- Job: the lift-off lid over the batteries of a six-rotor drone, opened at every battery change.
- Datum: aircraft centre; y toward the tail, z up.
- Its outside continues the body's form, which ends at y = −454 and 400. Half width / height at y = −380: 70/33; −230: 107/80; 0: 108/133; 220: 93/123; 340: 78/98. Sections are superellipses of exponent 2.1.
- The body's top edge lies in a plane at z = 77 at y = 0, rising 4.5° toward the tail.
- A rain lip on the body stands 5.1 mm inside the outer form. It carries a 6 mm hollow seal that should be squeezed to about 4 mm and pushes back with some 30 N in all.
- An M5 stud with a 12 mm washer passes square to the surface at y = 292.
- Two ribs and a hook will be bonded inside.
- Rain, sun, 0 to 40 °C.
- 100 a year.

The lid is a shallow dome about 640 mm long, 188 wide and 55 high, with little load on it. Thermoformed ABS suits that shape at 100 a year: it needs one mould, takes paint and stands handling. The sides lean inward all the way up, with about 29° of draft at the steepest place, so the sheet leaves the mould without an undercut.

The seal sets the wall. There are 5.1 mm from the outer form to the lip, and the cord wants 4, so 1.1 mm remains for the canopy. A thicker wall would crush the cord and raise the closing force. The 1.1 mm is the wall after forming: the dome has about 1.17 times the area of its plan, so the sheet starts at about 1.1 × 1.17 = 1.3 mm.

The rim stops 0.5 mm above the body's edge, so the seal and not the edge decides how the lid sits. The inside stays smooth for the bonded ribs and hook. The only opening is a 5.5 mm hole for the M5 stud, drilled square to the surface so that the washer seats evenly.

The model, in build123d:

```python
"""Canopy, in its own frame: z = 0 is the plane of its rim, 77.5 above the aircraft's centre and tilted 4.5 degrees, rising toward the tail."""

import functools
import math
from build123d import *

NOSE, TAIL = -454, 400
HULL = ((-380, 70, 62, 33), (-230, 107, 82, 80), (0, 108, 87, 133), (220, 93, 84, 123), (340, 78, 60, 98))  # y, half width, depth, height
FULL_BELOW, FULL_ABOVE = 2.8, 2.1
SEAM_Z, SEAM_TILT = 77, 4.5
SEAM = Pos(0, 0, SEAM_Z) * Rot(SEAM_TILT, 0, 0)
CANOPY_WALL, SEAM_GAP = 1.1, 0.5
KNOB_Y = 292
KNOB_HOLE = 5.5
sin, cos = (lambda a: math.sin(math.radians(a))), (lambda a: math.cos(math.radians(a)))


def oval(half, low, high, below=2.0, above=2.0, count=24):
    """Points round a section, from its keel. 2 is an ellipse, 3 is fuller."""
    points = []
    for k in range(count):
        across, up = sin(360 * k / count), -cos(360 * k / count)
        full, rise = (above, high) if up > 0 else (below, low)
        r = (abs(across) ** full + abs(up) ** full) ** (-1 / full)
        points.append((half * r * across, rise * r * up))
    return points


def ring(points):
    return Wire([Edge.make_spline(points, periodic=True, parameters=list(range(len(points) + 1)))])


def hull_row(y, inset=0.0):
    """Half width, depth and height of the teardrop at y: an ellipsoid, swelled to pass through the rows of HULL."""
    if inset:
        near = [[size - inset * cos(a) for size in hull_row(y + inset * sin(a))] for a in range(-88, 89, 2)]
        return [min(sizes) for sizes in zip(*near)]
    taper = lambda v: math.sqrt((v - NOSE) * (TAIL - v))
    weights = [math.prod((y - b[0]) / (a[0] - b[0]) for b in HULL if b is not a) * taper(y) / taper(a[0]) for a in HULL]
    return [sum(w * row[i] for w, row in zip(weights, HULL)) for i in (1, 2, 3)]


def hull_section(y, inset=0.0):
    return oval(*hull_row(y, inset), FULL_BELOW, FULL_ABOVE)


@functools.cache
def hull(inset=0.0):
    middle, long, count = (NOSE + TAIL) / 2, (TAIL - NOSE) / 2 - inset, 24
    stations = [middle - long * cos(180 * k / count) for k in range(1, count)]
    rings = [ring([(x, y, z) for x, z in hull_section(y, inset)]) for y in stations]
    return Solid.make_loft([Vertex(0, middle - long, 0), *rings, Vertex(0, middle + long, 0)])


def on_slope(height, x, y):
    """The place on a ridge of that height, leaning with it."""
    return Pos(x, y, height(y)) * Rot(math.degrees(math.atan((height(y + 1) - height(y - 1)) / 2)), 0, 0)


KNOB = on_slope(lambda y: hull_row(y)[2], 0, KNOB_Y)
CANOPY = SEAM * Pos(0, 0, SEAM_GAP)


def dome(inset=0.0, below=0.0):
    """What the hull has above the canopy's rim, in the canopy's own frame."""
    with BuildPart() as top:
        add(CANOPY.inverse() * hull(inset))
        split(bisect_by=Plane.XY.offset(-below))
    return top.part


outside, room = dome(), dome(CANOPY_WALL, 1)
with BuildPart() as canopy:
    add(outside)
    add(room, mode=Mode.SUBTRACT)
    with Locations(CANOPY.inverse() * KNOB):
        Cylinder(KNOB_HOLE / 2, 6 * CANOPY_WALL, mode=Mode.SUBTRACT)

result = canopy.part
```
